Four of these pull the tendons of each prosthetic hand, so plan for 800 a year.

Two plates carry the screw. The rear one's inner face is x = 0, the front one's x = 47, and both are 2.28 mm thick. Each holds an MF63ZZ bearing with a 3 mm bore, its 0.6 mm flange outside. Against each inner face sits an F3-7M thrust bearing, 3 mm bore and 3.5 mm high. Behind the rear plate a gear wheel, 4 mm long with its hub, occupies x = -7.18 to -3.18. Its bore is 3.04 mm with a flat 1.27 mm from the axis, and it is bonded on.

A brass nut, 5 mm thick and tapped M5 × 0.8, travels between the thrust bearings and comes no nearer than 4 mm to either plate. It loads the screw with up to 139 N, in either direction, and the screw turns at up to 1,700 rpm. With the motor off, the nut must not run back. The hand isn't sealed; there is grease.

The nut settles the thread, M5 × 0.8. Its lead angle is about 3.3°, so it locks at any friction above roughly 0.05 and holds a grip without current. I turn the screw from stainless 303 bar at the thread's size: it machines well, runs against brass and won't rust in an unsealed hand.

Both ends are journals ground to 2.99 mm, so the bearings slide on after they are pressed into their plates. The shoulders stand at x = 3.55 and 43.45, which leaves 0.1 mm of end float between the thrust bearings. Each shoulder is 3.8 mm across, and 139 N on its 4.3 mm² ring gives 32 MPa.

That 3.8 mm also lies below the thread's root. At the gear end it continues as a collar 1.6 mm long, where the threading tool runs out. The rear journal carries a ground flat, 1.25 mm from the axis and 4 mm long, so the wheel's torque doesn't rest on the bond alone. The front journal ends level with the bearing's flange. Overall length is 57.1 mm.

CAD program (FreeCAD, mm):

```python
"""Lead screw, drawn along Z: z here is the brief's x, from the rear plate's inner face. Threaded M5 between its shoulders."""

import FreeCAD as App
import Part
from FreeCAD import Vector

SPAN = 47
PLATE_T = 2.28
GEAR_W = 3
GEAR_HUB_L = 1
GEAR_OFF = 0.9
SHAFT_D = 3
SHAFT_FLAT = 1.25
SCREW_D = 5
SCREW_COLLAR = 4
JOURNAL_D = SHAFT_D - 0.01
END_FLOAT = 0.1
FLANGE_T = 0.6
THRUST_H = 3.5


def slab(xs, ys, zs):
    """A block between limits."""
    return Part.makeBox(xs[1] - xs[0], ys[1] - ys[0], zs[1] - zs[0], Vector(xs[0], ys[0], zs[0]))


def across(width):
    return -width / 2, width / 2


def turned(points):
    """A profile revolved about Z, as (radius, z)."""
    corners = [Vector(r, 0, z) for r, z in points]
    face = Part.Face(Part.makePolygon(corners + corners[:1]))
    return face.revolve(Vector(0, 0, 0), Vector(0, 0, 1), 360)


GEAR_X = -PLATE_T - GEAR_OFF - GEAR_HUB_L - GEAR_W
SCREW_ENDS = (GEAR_X, THRUST_H + END_FLOAT / 2, SPAN - THRUST_H - END_FLOAT / 2, SPAN + PLATE_T + FLANGE_T)  # gear end, the two shoulders, front end


def gear_flat():
    return slab((SHAFT_FLAT, SHAFT_D), across(SHAFT_D), (GEAR_X, GEAR_X + GEAR_W + GEAR_HUB_L))


def lead_screw_profile():
    a, b, c, d = SCREW_ENDS
    r, journal, collar = SCREW_D / 2, JOURNAL_D / 2, SCREW_COLLAR / 2 - 0.1
    return [(journal - 0.3, a), (journal, a + 0.3), (journal, b), (collar, b), (collar, b + 1.6), (r, b + 2.2), (r, c - 0.6), (collar, c), (journal, c), (journal, d - 0.3), (journal - 0.3, d)]


screw = turned([(0, SCREW_ENDS[0]), *lead_screw_profile(), (0, SCREW_ENDS[-1])])
screw = screw.cut(gear_flat())

result = screw
Part.show(result)
```
